Two of these bolts clamp a contactor's pivot support, 4 mm thick, up against a steel shelf with M8 threads right through its 10 mm; a spring lock washer 2 mm thick goes under each head. Steel rails run along both sides, 13.5 mm from the bolt's axis, and hang 22 mm below the shelf, yet a fitter must be able to undo the bolts from below with an ordinary spanner to take out the armature. On the inner side a moving steel tail passes 8.5 mm from the axis, and the coil lies 7 mm above the shelf; the support takes up to 75 N from the armature, which locating pins carry, and 4,000 bolts are needed a year.

The load is small, so access decides the shape. A standard head would sit up between the rails, where a spanner has no room to swing. I make the hexagon 31 mm long. It starts 6 mm below the shelf and ends 37 mm below it, so 15 mm stands clear under the rails.

It is turned from 13 mm hexagon bar in free-cutting steel, so the flats come with the stock, and zinc plated. Across corners it reaches 7.5 mm from its axis, which clears the moving tail by 1 mm.

The shank is 16 mm: washer 2, support 4, shelf 10. It uses the shelf's full thread and ends level with its top, clear of the coil. The first 3 mm are plain and centre the lock washer, and a 1 mm chamfer starts the thread.

The part in CadQuery (millimetres):

```python
"""Hexagon bolt, drawn upside down: fitted, its head hangs below. z = 0 is the head's face against the lock washer."""

import math
import cadquery as cq

FLATS = {4: 7, 5: 8, 6: 10, 8: 13}
LOCK = {4: 0.9, 5: 1.2, 6: 1.6, 8: 2}
SHELF_T = 10
BOLT_L = 31
SUPPORT_T = 4


def cos(angle):
    return math.cos(math.radians(angle))


BOLT_SHANK = LOCK[8] + SUPPORT_T + SHELF_T


def hexagon(d, height):
    corner, edge = FLATS[d] / 2 / cos(30), 0.06 * FLATS[d]
    envelope = (
        cq.Workplane("XZ")
        .polyline([
            (0, 0),
            (FLATS[d] / 2, 0),
            (corner + 0.1, edge),
            (corner + 0.1, height - edge),
            (FLATS[d] / 2, height),
            (0, height),
        ])
        .close()
        .revolve(360, (0, 0, 0), (0, 1, 0))
    )
    return cq.Workplane("XY").polygon(6, 2 * corner).extrude(height).intersect(envelope)


shank = cq.Workplane("XY").circle(4).extrude(-BOLT_SHANK).faces("<Z").chamfer(1)

result = hexagon(8, BOLT_L).union(shank)
```
